This plate is the floor of a small freestyle quadcopter. Four arms, the standoffs of the upper deck, a camera and a video transmitter are all fixed to it.

Datum: centre of the frame, x to the left, y to the tail, in mm.
- Arms lie on the upper face along lines 39.5° either side of the x axis. M3 screws pass 7 and 28.5 from the centre.
- M3 standoffs at (±12.5, -71), (±15, -29.5), (±15, 26.5) and (±12.5, 73).
- Two upright camera plates, 1.5 thick, stand at x = ±11.75 on tabs 6 long, at y = -58 and -40. They must not shift fore and aft.
- The transmitter has M2 threads on a 20 x 20 square about (0, 49), and its underside needs air.
- At full thrust each arm presses down with 68 N at its inner screw.
- Dry outdoor use, with as little mass as possible.
- Nine a year.

The plate must join many fixed points in one plane at low mass, so it is a flat profile routed from 2 mm phenolic laminate. At nine a year a cutter path is the only tooling.

The outline follows the screws. It spreads to 54 mm where the outer arm screws sit, and narrows to a body about 152 mm long. The arms' 68 N acts beside their inner screws, so it passes straight into their heads.

The camera plates' slots are 1.7 x 6.9 mm with round ends. Those ends bear on the corners of a 6 x 1.5 mm tab, which takes out the play lengthwise without square corners that a cutter can't make.

Four windows remove idle material; the 11 x 24 mm one lets air reach the transmitter. The transmitter's holes are slots. Both outer edges have a 0.5 mm chamfer. The thinnest place is 1.8 mm, outside the front standoff holes.

The model, in CadQuery:

```python
"""Bottom plate."""

from math import cos, radians, sin, tan
import cadquery as cq

PLATE_T = 2
M2_CLEAR = 2.2
M3_CLEAR = 3.2
ARM_ANGLE = 39.5
ARM_BEARINGS = (-ARM_ANGLE, 180 + ARM_ANGLE, 180 - ARM_ANGLE, ARM_ANGLE)  # front left, front right, rear right, rear left
ARM_SCREWS = (7, 28.5)
PLATE_CHAMFER = 0.5
STANDOFFS = [(12.5, -71), (15, -29.5), (15, 26.5), (12.5, 73)]  # left side, nose to tail
STACK_PITCH = 20
BOTTOM_HALF = [(0, -71, 6), (11, -74.6, 4), (15.9, -74.6, 3.2), (15.9, -54, 40), (18.8, -34, 20), (18.8, -27, 3), (27, -23, 5), (27, -14, 5), (17, -5, 8),
               (17, 5, 8), (27, 14, 5), (27, 23, 5), (19, 27.5, 3), (18, 62, 30), (16.4, 77, 3.4), (0, 77, 0)]
BOTTOM_WINDOWS = [(0, -54, 13, 20), (0, -33, 14, 12), (0, 49, 11, 24), (0, 69.5, 12, 6)]  # x, y, width, length
WINDOW_R = 2.5
BAY_W, CAMERA_PLATE_T = 22, 1.5
LOWER_TABS = (-58, -40)
TAB_SLOT_W, TAB_SLOT_L = 1.7, 6.9  # the round ends bear on the corners of the tab
VTX_Y = 49
VTX_SLOT = 3


def rounded(corners):
    """The closed outline through a list of corners, each rounded by its radius."""
    ends = []
    for before, (x, y, r), after in zip(corners[-1:] + corners[:-1], corners, corners[1:] + corners[:1]):
        p = cq.Vector(x, y)
        a, b = (cq.Vector(*before[:2]) - p).normalized(), (cq.Vector(*after[:2]) - p).normalized()
        half = a.getAngle(b) / 2
        ends.append((p + a * (r / tan(half)), p + (a + b).normalized() * (r / sin(half) - r), p + b * (r / tan(half))))
    outline = cq.Workplane("XY").moveTo(ends[-1][2].x, ends[-1][2].y)
    for start, middle, end in ends:
        outline = outline.lineTo(start.x, start.y).threePointArc(middle, end)
    return outline.close()


def both_sides(half):
    """A whole outline from its left half, which starts and ends on the middle line."""
    whole = half + [(-x, y, r) for x, y, r in half[-2:0:-1]]
    return [c for c in whole if c[0] or c[2]]


def mirrored(points):
    return [(side * x, y) for x, y in points for side in (1, -1)]


def square(pitch, y=0):
    return mirrored([(pitch / 2, y - pitch / 2), (pitch / 2, y + pitch / 2)])


def polar(radius, angle):
    return radius * cos(radians(angle)), radius * sin(radians(angle))


ARM_SCREW_PLACES = [polar(r, a) for a in ARM_BEARINGS for r in ARM_SCREWS]
CAMERA_PLATE_X = (BAY_W + CAMERA_PLATE_T) / 2

plate = rounded(both_sides(BOTTOM_HALF)).extrude(PLATE_T)
plate = plate.faces("<Z or >Z").edges().chamfer(PLATE_CHAMFER)

# lightening windows
for x, y, width, length in BOTTOM_WINDOWS:
    plate = plate.cut(
        cq.Workplane("XY").center(x, y).rect(width, length).extrude(PLATE_T).edges("|Z").fillet(WINDOW_R)
    )

result = (
    plate.faces(">Z").workplane(origin=(0, 0, 0))
    # slots for the camera plates' tabs
    .pushPoints(mirrored([(CAMERA_PLATE_X, y) for y in LOWER_TABS]))
    .slot2D(TAB_SLOT_L, TAB_SLOT_W, 90)
    .cutThruAll()
    # the transmitter's 20 x 20 mount
    .pushPoints(square(STACK_PITCH, VTX_Y))
    .slot2D(VTX_SLOT + M2_CLEAR, M2_CLEAR, 90)
    .cutThruAll()
    .pushPoints(mirrored(STANDOFFS) + ARM_SCREW_PLACES)
    .hole(M3_CLEAR)
)
```
